Please design the housing of a hand-pressed rinse pump that hangs in a portable toilet's water tank. Heights are from the deck's top, on the pump's axis.

- Deck: a 69.2 mm bore for a 66 x 2 O-ring, to -4.1, with a 70.3 mm mouth narrowing over the first 1.5 mm; below it a 66.3 mm hole. Screws of 3.5 mm at x = ±39.
- Push button: 60.2 mm over its guide ribs. Its foot, a ring of 54.4 to 57.6 mm, stands at -25 and must stop after 38 mm, under up to 200 N.
- A rubber flap disc, 55 mm across, lies on the floor at -85 under a cap, which is held by four 3.5 mm screws from below at (-10, ±18) and (14, ±15.5).
- Intake at x = 10, outlet at x = -10. The outlet's flap is 11 mm wide and swings down 7 mm.
- A stiff dip tube and a soft hose, both of 10 mm bore, push on from below.

Below deck there is room for 90 mm across and 140 mm down. Clean water with additives, 0 to 60 °C; 50,000 a year.

One polypropylene injection moulding does it all: a cup with walls about 2 mm thick and a 2.5 mm floor, drafted 0.55 degrees inside and out.

The flange lies on the deck with two screw ears. Under it a shoulder 68.9 mm across and 1.5 mm high follows the O-ring through the wide mouth and keeps it down in the straight bore.

Twelve ribs rise from the floor to -63 and stop the button's foot. They overlap it by about 1 mm each, roughly 16 mm² in all, so 200 N, evenly shared, gives about 12 MPa. They stand outside the flap disc and also centre it.

The outlet opens into a chamber 17 mm across and 8 mm deep, which leaves its flap room to swing. Both ports are 7.5 mm. The spigots differ because the tubes do: the soft hose stretches over 10.8 mm with barbs, while the stiff dip tube gets a 10 mm spigot and grips only on the barbs.

CAD program (FreeCAD, mm):

```python
"""Pump body."""

from math import radians, tan
import FreeCAD as App
import Part
from FreeCAD import Vector

WALL = 3
SHEET = 2.5
PUMP_D, PUMP_BORE, PUMP_FLOOR, PUMP_STROKE, PUMP_EAR = 66, 62, -85, 38, 39
BUTTON_FOOT = -25
PORT_X, PORT_D, CHAMBER_D, CHAMBER_H = 10, 7.5, 17, 8
PUMP_SCREWS = (-10, -18), (-10, 18), (14, -15.5), (14, 15.5)  # uneven, so that flapper and cap fit one way
FLAPPER_D = 55
RING_ROOM = 1.6
LEAD_H = 1.5
SPIGOT_L = 12
BARB = 0.2
HOSE_BORE = 10
HOSE_GRIP = 0.4
BAND_Z = -LEAD_H - WALL
CLEAR_D = 4
BOSS_D = 8
PLAY = 0.3
Z_AXIS = Vector(0, 0, 1)


def lean(height, draft):
    return abs(height) * tan(radians(draft))


def rounded_rectangle(width, length, radius, z):
    x, y = width / 2 - radius, length / 2 - radius
    corners = (x, y, 0), (-x, y, 90), (-x, -y, 180), (x, -y, 270)
    arcs = [Part.makeCircle(radius, Vector(cx, cy, z), Z_AXIS, a, a + 90) for cx, cy, a in corners]
    edges = []
    for arc, following in zip(arcs, arcs[1:] + arcs[:1]):
        start = arc.valueAt(arc.LastParameter)
        end = following.valueAt(following.FirstParameter)
        edges += [arc, Part.makeLine(start, end)]
    return Part.Wire(edges)


def pad(width, length, radius, z0, z1, draft=1):
    """A round-cornered block of that size at z0; it narrows toward z1."""
    less = lean(z1 - z0, draft)
    foot = rounded_rectangle(width, length, radius, z0)
    top = rounded_rectangle(width - 2 * less, length - 2 * less, radius - less, z1)
    return Part.makeLoft([foot, top], True, True)


def turned(*points):
    """An outline of (radius, z), revolved about Z."""
    outline = Part.makePolygon([Vector(r, 0, z) for r, z in points + points[:1]])
    return Part.Face(outline).revolve(Vector(0, 0, 0), Z_AXIS, 360)


def peg(d, z0, z1, at=(0, 0), draft=0):
    return turned((0, z0), (d / 2, z0), (d / 2 - lean(z1 - z0, draft), z1), (0, z1)).translated(Vector(*at, 0))


def ring_stem(d):
    """The band that an O-ring seals on, under a shoulder that pushes the ring through the lead-in and keeps it in its seat."""
    return peg(d + 2 * RING_ROOM - PLAY, 0, -LEAD_H, draft=1).fuse(peg(d, 0, BAND_Z))


def hose_barb(z, at=(0, 0), grip=HOSE_GRIP):
    """A spigot with two barbs that hangs from z."""
    r, step = HOSE_BORE / 2 + grip, SPIGOT_L / 3
    teeth = [(r + out, z - k * step - down) for k in (1, 2) for out, down in ((0, 0), (BARB, 0.5))]
    return turned(
        (0, z), (r + BARB, z), *teeth, (HOSE_BORE / 2 - 0.3, z - SPIGOT_L), (0, z - SPIGOT_L)
    ).translated(Vector(*at, 0))


def pump_flange(thickness):
    width = BOSS_D + 3
    flange = Part.makeCylinder(PUMP_D / 2 + 3.5, thickness)
    ears = [Part.makeBox(2 * PUMP_EAR, width, thickness, Vector(-PUMP_EAR, -width / 2, 0))]
    holes = []
    for x in (-PUMP_EAR, PUMP_EAR):
        ears.append(Part.makeCylinder(width / 2, thickness, Vector(x, 0, 0)))
        holes.append(Part.makeCylinder(CLEAR_D / 2, thickness + 2, Vector(x, 0, -1)))
    return flange.multiFuse(ears).removeSplitter().cut(holes)


under, intake, outlet = PUMP_FLOOR - SHEET, (PORT_X, 0), (-PORT_X, 0)
body = (
    pump_flange(SHEET)
    .fuse(ring_stem(PUMP_D))
    .fuse(peg(PUMP_D, BAND_Z, under, draft=0.55))
    .removeSplitter()
    .cut(peg(PUMP_BORE, SHEET, PUMP_FLOOR, draft=0.55))
)

# Ribs end the button's stroke
rib = pad(3.8, 1.8, 0.6, PUMP_FLOOR, BUTTON_FOOT - PUMP_STROKE, draft=0.55)
rib = rib.translated(Vector(FLAPPER_D / 2 + 2, 0, 0))
ribs = [rib.rotated(Vector(0, 0, 0), Z_AXIS, k * 30) for k in range(12)]
body = body.multiFuse(ribs).removeSplitter()

# The intake, and the outlet with the chamber that its flap opens into
body = (
    body.fuse(hose_barb(under, intake, 0))
    .fuse(peg(CHAMBER_D + 4, under, under - CHAMBER_H, outlet, 1))
    .fuse(hose_barb(under - CHAMBER_H, outlet))
    .removeSplitter()
)
for at in (intake, outlet):
    body = body.cut(peg(PORT_D, PUMP_FLOOR, under - CHAMBER_H - SPIGOT_L - 1, at, 0.6))
body = body.cut(peg(CHAMBER_D, PUMP_FLOOR, PUMP_FLOOR - CHAMBER_H, outlet, 1))
for at in PUMP_SCREWS:
    body = body.cut(peg(CLEAR_D, PUMP_FLOOR, under, at))

result = body.removeSplitter()
Part.show(result)
```
